Two of these go into every drone, 6,000 a year, one under each foam elevon, to turn it through 20° each way. From the hinge axis, in mm, aft and up:

- The pushrod's clevis has a 2 mm pin and a slot 2.4 wide. It must act 23 below the hinge axis, and straight below it, so that both throws are equal.
- The elevon is soft foam. At 18 aft it reaches from about 4.8 below the axis to 5.4 above, and a recess or slot may be moulded into it.
- The elevon's nose is bevelled; keep at least 5 aft of the axis where the horn enters the foam.
- The pushrod pulls or pushes with up to 26 N, nearly fore and aft.
- Sun, wet grass, and knocks from stubble in landings.

Foam cannot take a point load, so the horn spreads it. A flange of 34 x 20 mm sits in a recess 1 mm below the axis, and at about 35 aft it comes level with the elevon's underside. A tab 11 mm wide passes up through the foam and ends about 2.5 mm above it. The tab is plain, so it is glue in the recess and the slot that must hold the horn against 26 N x 22 mm = 0.57 N m.

A flange of 22 x 12 mm, 3 mm below the axis, would be too small for that. At its ends it would load the foam with 26 x 20 / (12 x 22² / 6) = 0.54 MPa, and bead foam crushes at about 0.2 MPa; the glued tab takes only a part of this. So the flange runs from 6 to 40 aft and is 20 mm wide, with its recess only 1 mm below the axis, as the elevon is thin back there. That gives 26 x 22 / (20 x 34² / 6) = 0.15 MPa. The elevon's designer is asked to mould the recess to this size and depth, with 0.2 mm of play all round.

The blade is 2 mm thick, for the clevis's 2.4 mm slot. It runs forward from a root 30.5 mm long, which stiffens the flange over nearly its whole length, to an eye of 3.5 mm radius straight under the hinge. The root sees 26 x 20.5 = 533 N mm, and the blade stays under 10 MPa.

At 6,000 a year injection moulding pays. Nylon with 30% glass keeps the thin blade stiff. The mould parts on the blade's middle plane, and the flange thins slightly to each side for release.

CAD program (CadQuery, mm):

```python
"""Horn. In the hinge's frame: x aft, y up, z along the hinge. Its tab passes up through the elevon."""

import math
import cadquery as cq

HORN_T = 2
HORN_ARM = 23
HORN_EYE = 3.5
HORN_SEAT = -1
HORN_FOOT = (6, 40, 20, 1.5)
HORN_TAB = (13, 24)
HORN_TOP = 8

front, back, width, thick = HORN_FOOT
eye = (0, -HORN_ARM)
root = [(front + 3, HORN_SEAT - 0.5), (back - 0.5, HORN_SEAT - 0.5), (back - 0.5, HORN_SEAT - 2)]


def tangent(p, way):
    """The point where a line from p touches the circle round the eye."""
    dx, dy = p[0] - eye[0], p[1] - eye[1]
    angle = math.atan2(dy, dx) + way * math.acos(HORN_EYE / math.hypot(dx, dy))
    return (eye[0] + HORN_EYE * math.cos(angle), eye[1] + HORN_EYE * math.sin(angle))


plate = (
    cq.Workplane("XY")
    .polyline([tangent(root[0], 1), *root, tangent(root[-1], -1)])
    .threePointArc((eye[0], eye[1] - HORN_EYE), tangent(root[0], 1))
    .close()
    .moveTo(*eye)
    .circle(2.1 / 2)
    .extrude(HORN_T / 2, both=True)
)

tab = (
    cq.Workplane("XY")
    .center(sum(HORN_TAB) / 2, (HORN_SEAT - 1 + HORN_TOP) / 2)
    .box(HORN_TAB[1] - HORN_TAB[0], HORN_TOP - HORN_SEAT + 1, HORN_T)
    .edges("|Z")
    .edges(">Y")
    .fillet(2)
)

foot_centre = ((front + back) / 2, HORN_SEAT - thick / 2)
foot = cq.Workplane("XY").center(*foot_centre).box(back - front, thick, HORN_T)
side = (
    cq.Workplane("XY", origin=(*foot_centre, HORN_T / 2))
    .rect(back - front, thick)
    .extrude((width - HORN_T) / 2, taper=0.6)
)

result = plate.union(tab).union(foot).union(side).union(side.mirror("XY"))
```
